- Hangs at the front of a robot mower's chassis and swings up by 18 degrees to raise an attachment.
- Datum: the pivot axis, in the machine's middle plane.
- Pivots: 12 mm stubs on chassis sides whose inner faces are at ±137. Flanged polymer bushes, 14 mm outside and 5 long with their 1 mm flange, turn on them. Flange, collar and play need 2.7 mm per side.
- The attachment's flat back plate lies 99 mm ahead. Four locating pins with 11 mm pilots hold it, at ±108 across, 15 above and 115 below the axis.
- Through the plate come a bearing with its nuts, 64 mm across, 55 below; a 30 mm connector, 72 to the left and 15 above; and screw ends at ±108, 30 and 70 below.
- An actuator pushes with 1,500 N in the middle, 130 below. Its two steel lugs are joined to the frame.
- The attachment weighs 36 kg. Outdoors; 4,000 a year.

Both pivots and all four pins must keep their places to each other, so I make the frame from one blank: 4 mm S355, cut by laser and bent twice into a U. It is 268.6 mm wide outside, which leaves the 2.7 mm per side that the bushes need.

The web is 215 mm high, to reach from the actuator to above the upper pins. The arms narrow to about 53 mm at the pivots. Each pivot carries about half the thrust and half the weight, some 770 N. The bush is 12 mm wide and only 4 mm of its length sit in the arm, so that is 16 MPa.

The bush seats are reamed in line to 14 mm, and the pins' holes are reamed to 11 mm in a jig, since they decide whether an attachment fits. A 70 mm opening clears the bearing and its nuts, a 42 mm one the connector, and four 8 mm holes the screw ends. Powder coat follows after welding, with the reamed holes plugged: a film of 0.06 mm or more on their walls would keep the pins and bushes out.

The model, in CadQuery:

```python
"""Lift frame, drawn in the robot's frame: x to the tail, y to the right, z up from the ground. The pivot axis lies at x = -5, z = 255."""

import cadquery as cq

PLATE = 4
LIFT_PIVOT = (-5, 255)
LIFT_Y = 134.3
LIFT_TOP = 315
LIFT_FOOT = 100
PIN_D = 12
PLATE_X = -104
LOCK_Y = 108
LOCK_PINS_Z = (140, 270)
LOCK_GUIDES_Z = (185, 225)
LOCK_PILOT_D = 11
SOCKET = (-72, 270)
FLOAT_Z = 200

LOCK_PINS = [(side * LOCK_Y, z) for side in (1, -1) for z in LOCK_PINS_Z]
LOCK_GUIDES = [(side * LOCK_Y, z) for side in (1, -1) for z in LOCK_GUIDES_Z]

# Hangs on the two pivot stubs and carries the attachment
x, z = LIFT_PIVOT
length, height = x + 20 - PLATE_X, LIFT_TOP - LIFT_FOOT

inside = (
    cq.Workplane("XY", origin=(PLATE_X + PLATE, 0, LIFT_FOOT))
    .box(length, 2 * (LIFT_Y - PLATE), height, centered=(False, True, False))
    .edges("|Z and <X")
    .fillet(PLATE)
)
side_view = (
    cq.Workplane("XZ")
    .polyline([
        (PLATE_X - 1, LIFT_FOOT - 1),
        (-70, LIFT_FOOT - 1),
        (-70, 215),
        (x + 18, z - 22),
        (x + 18, z + 18),
        (-75, LIFT_TOP + 1),
        (PLATE_X - 1, LIFT_TOP + 1),
    ])
    .close()
    .extrude(400, both=True)
    .edges("|Y and >X")
    .fillet(16)
    .edges(cq.selectors.NearestToPointSelector((-70, 0, 215)))
    .fillet(20)
)
frame = (
    cq.Workplane("XY", origin=(PLATE_X, 0, LIFT_FOOT))
    .box(length, 2 * LIFT_Y, height, centered=(False, True, False))
    .edges("|Z and <X")
    .fillet(2 * PLATE)
    .cut(inside)
    .intersect(side_view)
)

# bush seats, reamed like the pins' holes
frame = frame.cut(
    cq.Workplane("XZ").pushPoints([LIFT_PIVOT]).circle(PIN_D / 2 + 1).extrude(400, both=True)
)
for points, d in ((LOCK_PINS, LOCK_PILOT_D), ([(0, FLOAT_Z)], 70), ([SOCKET], 42), (LOCK_GUIDES, 8)):
    frame = frame.cut(
        cq.Workplane("YZ", origin=(PLATE_X, 0, 0))
        .pushPoints(points)
        .circle(d / 2)
        .extrude(PLATE + 1, both=True)
    )

result = frame
```
